One piece must hold a spotlight and a camera on the front of a robot's head, exposed to snow and knocks, 30 a year. Taking the head's flat front as x 0 and heights from its tilt axis, the lamp's axis is at 91 mm: a heat sink's 22.5 mm flange, 1.5 mm thick at its rim, rests on the front and slopes at 45° into a 20 mm nose that reaches x 15, and the 20 mm lamp stands on that with the rim of its 17.6 mm lens at x 29. The camera is centred at 65 mm, a 14 mm square case with a 12 mm lens ending at x 18 and an M2 thread in each flank at x 5.4; the front has 1.9 mm pilot holes 18 mm to each side at heights 57 and 93, and the flat recess is 50 mm wide from height 51 to 99. Above and below it the head slopes forward at 45° to x 11; the upper slope has a round relief of 25.6 mm on the lamp's axis.

Lamp and camera go in from behind, so a single plate closes the front and no loose bezel can be knocked off. It is PETG, printed back down with the lamp's barrel upright, which keeps the bore round.

The plate is 46 × 47.6 mm and 3 mm thick. The barrel has a 20.4 mm bore and 2.3 mm walls, and widens to a 28 mm bezel at its mouth. A lip there narrows to 18 mm round the lens and holds the lamp in.

The recess for the heat sink's flange is 1.1 mm deep against a 1.5 mm rim. It is also 0.2 mm wider a side, so at 1.3 mm deep the 45° slopes of plate and sink would only just touch, and the four plate screws wouldn't clamp the sink. At 1.1 mm the slopes meet 0.2 mm before the plate's back reaches the head, and the screws clamp the sink without screws of its own.

The camera sits in a pocket with 0.2 mm play. A raised block round it guides the two M2 side screws and sinks their heads 2 mm.

The model, in CadQuery:

```python
"""Face plate. Its back lies at x = 0."""

import cadquery as cq

FIT = 0.2  # play a side in a printed pocket
SMALL_CLEAR, SMALL_HEAD = 2.5, 4.8  # thread-forming screw 2.2
FACE_X = 50
FACE_T, FACE_Y, FACE_SCREWS = 3, 23, [(y, z) for y in (-18, 18) for z in (57, 93)]
SPOT_Z = 91
SPOT_X = 79
BARREL_D = 25
BEZEL_D = 28
BEZEL_L = 10
SPOT_D = 20
SPOT_LENS = 18
SINK_FLANGE = 22.5
SINK_FLANGE_T = 1.5
SINK_GRIP = 0.2  # the plate meets the sink's slope so far before its back reaches the head
CAMERA_Z, CAMERA, CAMERA_L, CAMERA_LENS, CAMERA_X = 65, 14, 10.5, 12, 68
CAMERA_SCREW_X = 5.4
CAMERA_SCREW_Y = 10.5
SIDES = (-1, 1)


def pad(width, height, z, thickness):
    """A plate with rounded corners, standing on x = 0."""
    return (
        cq.Workplane("YZ", origin=(0, 0, z))
        .rect(width, height)
        .extrude(thickness)
        .edges("|X")
        .fillet(2)
    )


def turned(profile, z):
    """A profile (x, radius) revolved about a line along x at height z."""
    return (
        cq.Workplane("XY", origin=(0, 0, z))
        .polyline(profile)
        .close()
        .revolve(360, (0, 0, 0), (1, 0, 0))
    )


def camera_body(play=0):
    """A square case whose shoulder runs into the lens at 45 degrees."""
    side, r, length = CAMERA + 2 * play, CAMERA_LENS / 2 + play, CAMERA_X - FACE_X
    case = cq.Workplane("YZ", origin=(0, 0, CAMERA_Z)).rect(side, side).extrude(length)
    return case.intersect(
        turned([(0, 0), (0, r + CAMERA_L), (CAMERA_L, r), (length, r), (length, 0)], CAMERA_Z)
    )


reach = SPOT_X - FACE_X
r, lens = SPOT_D / 2 + FIT, SPOT_LENS / 2
flange, rim = SINK_FLANGE / 2 + FIT, SINK_FLANGE_T - FIT - SINK_GRIP

barrel = turned(
    [
        (0, 0),
        (0, BARREL_D / 2),
        (reach - BEZEL_L - 1.5, BARREL_D / 2),
        (reach - BEZEL_L, BEZEL_D / 2),
        (reach - 1.2, BEZEL_D / 2),
        (reach, BEZEL_D / 2 - 1.2),
        (reach, 0),
    ],
    SPOT_Z,
)
spot = turned(
    [
        (0, 0),
        (0, flange),
        (rim, flange),
        (rim + flange - r, r),
        (reach - 2, r),
        (reach - 0.8, lens),
        (reach, lens),
        (reach, 0),
    ],
    SPOT_Z,
)

face = (
    pad(2 * FACE_Y, 47.6, 75, FACE_T)
    .union(barrel)
    .union(pad(CAMERA + 11, CAMERA + 11, CAMERA_Z, CAMERA_SCREW_X + 3))
    .union(pad(CAMERA + 6, CAMERA + 6, CAMERA_Z, CAMERA_L + 1.6))
    .cut(spot)
    .cut(camera_body(FIT))
)

for k in SIDES:
    seat = cq.Workplane("XZ", origin=(CAMERA_SCREW_X, k * CAMERA_SCREW_Y, CAMERA_Z))
    face = face.cut(seat.circle(2.3 / 2).extrude(k * (CAMERA_SCREW_Y - CAMERA / 2)))
    face = face.cut(seat.circle(4.4 / 2).extrude(-k * 3))

result = (
    face.copyWorkplane(cq.Workplane("YZ", origin=(FACE_T, 0, 0)))
    .pushPoints(FACE_SCREWS)
    .cboreHole(SMALL_CLEAR, SMALL_HEAD, 1)
)
```
